It closes the aft end of a pressure tube full of electronics, and every cable enters through it. Datum: the tube's end face; angles run counter-clockwise from x, seen from inside.

- Tube: 114.3 mm outside; bore 110.6 for 7 mm, then a 109 sealing bore from 9 to 28 mm deep. Radial 3.4 mm screw holes 5 mm in, at 195° and 345°.
- Connectors: M16x1.5 in the middle; nine M10 on a 67 mm circle, every 40° from 10°. Anode: M6, radius 48, 270°.
- Inside, 28 mm deep: M3 at x ±46.2; M4 at x ±15, y -45.6; earth M3 at radius 48, 150°.
- A clamp on the tube, 38 mm ahead, has M5 threads at radius 62.7, at 62.9° and 242.9°.
- It must earth the tube, and come out without pulling on connectors.
- 3 MPa outside; 60 a year.

The seals want true round faces, so spigot, grooves and pocket are turned from 6061 in one chucking; ears and ports follow on the mill. It is hard anodised, with the earthing faces and the anode's seat masked.

Two O-rings of 3 mm cord, 2.96 when stretched, lie in grooves of 104.2 mm root. That leaves 2.4 mm to the bore, a squeeze of 19%. A third groove, on their dry side, takes a spring ring that earths the tube.

The disc is 10 mm thick over an 85 mm pocket: 1.24 x 3 x 42.5² / 10² = 67 MPa, and about twice that at the middle port. The deep rim round the pocket gives the inner screws their threads.

Two ears reach out to the clamp. Each has a plain hole, through which a long M5 screw draws the cap home, and beside it an M5 thread. Moved there, the same screw presses on the clamp and pushes the cap out.

The model, in build123d:

```python
"""Rear cap. Its z runs forward. The two draw screws pull it home against the rear clamp. For service the tube stays in its clamps: with the cable ties behind the cap cut, the leads unplugged, the vent open
and the locking screws out, the draw screws, M5x65, are moved to the ears' threads and jack the cap, with the electronics' tray on it, 17 aft, clear of the seals."""

import math
from typing import NamedTuple
from build123d import *

SIDES = (1, -1)  # left, right
PITCH = {2: 0.4, 2.5: 0.45, 3: 0.5, 4: 0.7, 5: 0.8, 6: 1, 8: 1.5, 10: 1.5, 12: 1, 16: 1.5}  # 8 is the trapezoidal Tr 8x1.5
CLEAR = {2: 2.4, 3: 3.4, 4: 4.5, 5: 5.5, 6: 6.6}
DRILL_POINT = 0.3  # height of a 118 degree point over the drill's diameter
HULL_D = 114.3
SPIGOT_D, SPIGOT_L, HULL_MOUTH_D, HULL_MOUTH_L = 108.8, 28, 110.6, 7  # in the mouth the O-rings pass the locking screws' holes untouched
HULL_GROOVE_D = 104.2
HULL_GROOVE_W = 4
HULL_GROOVES = (10, 16.5)
CONTACT_GROOVE, CONTACT_GROOVE_W = 22.5, 3.2  # for the earth contact rings, on the dry side of the seals
LOCK_INSET, FLANGE_LOCKS, CAP_LOCKS = 5, (90, 270), (195, 345)  # locking screws of flange and cap, where a key reaches them
CAP_T, CAP_POCKET_D, PORT_PCD = 10, 85, 67
PORTS = {"rear 1": 10, "gripper": 50, "vent": 90, "depth": 130, "rear -1": 170, "canted -1": 210, "lamp -1": 250, "lamp 1": 290, "canted 1": 330}
EAR_ANGLE = 67.5
EAR_R = 62.5
EAR_PITCH = 10
EAR_ROOT_R = 4.5
STUD_R = 48
EARTH_ANGLE = 150
ANODE_ANGLE = 270
ANODE_STUD_L = 7
TRAY_SCREW_X = 46.2
SPREADER_SCREW_X = 15
SPREADER_SCREW_Z = -math.sqrt(STUD_R ** 2 - SPREADER_SCREW_X ** 2)


class Bore(NamedTuple):
    """A drilled hole. tap: its thread, to tap_depth (through, if 0). sink: diameter of a 90 degree countersink."""
    at: tuple
    along: tuple
    d: float
    depth: float
    tap: float = 0
    tap_depth: float = 0
    sink: float = 0
    reamed: bool = False


def tapped(at, along, size, depth, through=False):
    core = round((size - PITCH[size]) * 20 - 0.4) / 20
    return Bore(at, along, core, depth if through else round(depth + 2 * PITCH[size], 1), size, 0 if through else depth)


def bored(holes):
    """The room that these holes take."""
    rooms = []
    for h in holes:
        wide = h.tap or h.d
        mouth = [(h.sink, -1), (h.sink, 0), (wide, (h.sink - wide) / 2)] if h.sink else [(wide, -1)]
        end = [(wide, h.tap_depth), (h.d, h.tap_depth), (h.d, h.depth)] if h.tap_depth else [(wide, h.depth)]
        room = Solid.revolve(half_section([(0, -1), *mouth, *end, (0, h.depth + DRILL_POINT * h.d)]), 360, Axis.Z)
        rooms.append(room.moved(Plane(h.at, z_dir=h.along).location))
    return rooms


def outline(points):
    """A face through corners (x, y) or (x, y, radius)."""
    corners = []
    for before, (x, y, *radius), after in zip([points[-1], *points], points, [*points[1:], points[0]]):
        at = Vector(x, y)
        back, on = (Vector(*before[:2]) - at).normalized(), (Vector(*after[:2]) - at).normalized()
        half = math.radians(back.get_angle(on)) / 2
        r = radius[0] if radius else 0
        corners.append((at + back * (r / math.tan(half)), at + (back + on).normalized() * (r / math.sin(half) - r), at + on * (r / math.tan(half))) if r else (at, None, at))
    edges = []
    for (start, crest, end), following in zip(corners, [*corners[1:], corners[0]]):
        if crest is not None:
            edges.append(Edge.make_three_point_arc(start, crest, end))
        if (following[0] - end).length > 1e-6:
            edges.append(Edge.make_line(end, following[0]))
    face = Face(Wire(edges))
    return face if face.normal_at().Z > 0 else -face


def half_section(points):
    """Half the section of a round piece, through (diameter, z)."""
    return Plane.XZ * outline([(d / 2, *rest) for d, *rest in points])


def polar(r, angle):
    return r * math.cos(math.radians(angle)), r * math.sin(math.radians(angle))


def turned(outside, inside=()):
    """The half section between an outer and an inner profile, both listed with z rising."""
    return half_section([*outside, *reversed(inside or [(0, outside[0][1]), (0, outside[-1][1])])])


DRAW_POINT, JACK_POINT = [polar(math.hypot(EAR_R, EAR_PITCH / 2), EAR_ANGLE + math.degrees(math.atan2(way * EAR_PITCH / 2, EAR_R))) for way in (-1, 1)]


def grooved(d, root, starts, width):
    """Profile points of O-ring grooves in a diameter."""
    return [point for z in starts for point in ((d, z), (root, z), (root, z + width), (d, z + width))]


def radial(d, z, angles):
    """Mouth and direction of holes toward the axis."""
    return [((*polar(d / 2, angle), z), (*[round(v, 6) for v in polar(-1, angle)], 0)) for angle in angles]


SPIGOT_PILOT_D = HULL_MOUTH_D - 0.2


def spigot(grooves):
    """The plug that enters the tube, from its shoulder at z = 0."""
    cut = [*grooved(SPIGOT_D, HULL_GROOVE_D, HULL_GROOVES, HULL_GROOVE_W), *grooved(SPIGOT_D, HULL_GROOVE_D, [CONTACT_GROOVE], CONTACT_GROOVE_W)] if grooves else []
    return [(SPIGOT_PILOT_D, 0), (SPIGOT_PILOT_D, HULL_MOUTH_L - 0.2), (SPIGOT_D, HULL_MOUTH_L + 1), *cut, (SPIGOT_D, SPIGOT_L - 1.5), (SPIGOT_D - 1.2, SPIGOT_L)]


FLANGE_LOCK_HOLES, CAP_LOCK_HOLES = [[tapped(at, way, 3, 6.4) for at, way in radial(SPIGOT_PILOT_D, LOCK_INSET, angles)] for angles in (FLANGE_LOCKS, CAP_LOCKS)]
CAP_BLANK_D = 2 * EAR_R + EAR_PITCH + 1
CAP_RIM = [(CAP_BLANK_D, -CAP_T), (CAP_BLANK_D, 0)]
CAP_INSIDE = [(0, -CAP_T), (0, 0), (CAP_POCKET_D, 0), (CAP_POCKET_D, SPIGOT_L - 0.5), (CAP_POCKET_D + 1, SPIGOT_L)]
CAP_PORT_HOLES = [tapped((0, 0, -CAP_T), (0, 0, 1), 16, CAP_T + 3.5, True), *[tapped((*polar(PORT_PCD / 2, a), -CAP_T), (0, 0, 1), 10, CAP_T + 3.5, True) for a in PORTS.values()]]
CAP_TRAY_HOLES = [tapped((side * TRAY_SCREW_X, 0, SPIGOT_L), (0, 0, -1), 3, 7.5) for side in SIDES]
CAP_SPREADER_HOLES = [tapped((side * SPREADER_SCREW_X, SPREADER_SCREW_Z, SPIGOT_L), (0, 0, -1), 4, 10.5) for side in SIDES]
CAP_EARTH_HOLE, CAP_ANODE_HOLE = tapped((*polar(STUD_R, EARTH_ANGLE), SPIGOT_L), (0, 0, -1), 3, 7.5), tapped((*polar(STUD_R, ANODE_ANGLE), -CAP_T), (0, 0, 1), 6, ANODE_STUD_L + 1.5)
CAP_DRAW_HOLES = [Bore((side * DRAW_POINT[0], side * DRAW_POINT[1], -CAP_T), (0, 0, 1), CLEAR[5], CAP_T + 1) for side in SIDES]
CAP_JACK_HOLES = [tapped((side * JACK_POINT[0], side * JACK_POINT[1], -CAP_T), (0, 0, 1), 5, CAP_T + 2, True) for side in SIDES]


def profile_rear_cap():
    with BuildSketch() as rim:
        Circle(HULL_D / 2)
        RectangleRounded(2 * EAR_R + EAR_PITCH, 2 * EAR_PITCH, EAR_PITCH / 2, rotation=EAR_ANGLE)
        fillet(rim.vertices().filter_by(lambda v: abs(math.hypot(v.X, v.Y) - HULL_D / 2) < 1e-6 and abs(v.Y) > 1), EAR_ROOT_R)
    return rim.face()


with BuildPart() as cap:
    revolve(turned([*CAP_RIM, *spigot(True)], CAP_INSIDE), Axis.Z)
    extrude(profile_rear_cap(), SPIGOT_L, both=True, mode=Mode.INTERSECT)
    add(bored([*CAP_PORT_HOLES, *CAP_TRAY_HOLES, *CAP_SPREADER_HOLES, CAP_EARTH_HOLE, CAP_ANODE_HOLE, *CAP_DRAW_HOLES, *CAP_JACK_HOLES, *CAP_LOCK_HOLES]), mode=Mode.SUBTRACT)

result = cap.part
```
